The power transistors on a robot's motor-drive board get hot in a closed joint. Lead their heat down to the aluminium deck below the board. Three boards in each arm need this: 1,200 pieces a year.

The board's underside lies 16 mm above the deck. The deck has two M3 threads, 33.5 mm apart and 6 mm deep, under the row of transistors. Between your part and the board goes an insulating silicone pad, 42 × 12 mm and 1.5 mm thick, which should work at 1.2 mm. The board is fitted last and covers everything, so nothing metal may reach up to it.

The height decides whether this works: 16 − 1.2 = 14.8 mm squeezes the pad by a fifth. A taller part would press on the board, and a lower one would lose contact.

A solid block is the shortest path for heat, so I cut it from 6061-T6 flat bar, face it to height and drill it. At 42 × 12 mm it supports the pad everywhere but over the two counterbores, which take 53 of the 504 mm². Even if only the other 451 mm² carried heat over the full height, its own resistance would be 0.0148 / (167 × 0.000451) = 0.20 K/W, so the pad matters more than the metal.

Two M3 × 16 screws clamp it to the deck. Their heads sit in Ø5.8 counterbores, on seats 11 mm above the deck. A head 3 mm high then ends 0.8 mm below the top face and cannot pierce the pad. The screws enter the deck by 5 mm of its 6.

The part in OpenSCAD (millimetres):

```openscad
// Heat bridge. The deck's face is z = 0 and the board lies toward +z. The origin is on the joint's axis, 29 mm from the line through the two screws.

$fn = 96;
eps = 0.01;

CLEAR = 3.5;
POST_CIRCLE = 67;  // on which the deck's threads lie
COUNTERBORE = 5.8;
BOARD_POST = 16;
BRIDGE_LENGTH = 42;
BRIDGE_WIDTH = 12;
BRIDGE_SCREWS = [60, 120];
GAP_PAD_FITTED = 1.2;

function polar(radius, angle) = [radius * cos(angle), radius * sin(angle)];
function on_circle(diameter, angles) = [for (a = angles) polar(diameter / 2, a)];

module drill(points, diameter, z0, z1) {
    for (p = points)
        translate([p.x, p.y, z0])
            cylinder(d = diameter, h = z1 - z0);
}

BRIDGE_HOLES = on_circle(POST_CIRCLE, BRIDGE_SCREWS);
BRIDGE_AT = BRIDGE_HOLES[0].y;
BRIDGE_HEIGHT = BOARD_POST - GAP_PAD_FITTED;
BRIDGE_SEAT = 11;

module bridge() {
    difference() {
        translate([-BRIDGE_LENGTH / 2, BRIDGE_AT - BRIDGE_WIDTH / 2, 0])
            cube([BRIDGE_LENGTH, BRIDGE_WIDTH, BRIDGE_HEIGHT]);
        drill(BRIDGE_HOLES, CLEAR, -eps, BRIDGE_SEAT + eps);
        drill(BRIDGE_HOLES, COUNTERBORE, BRIDGE_SEAT, BRIDGE_HEIGHT + eps);
    }
}

bridge();
```
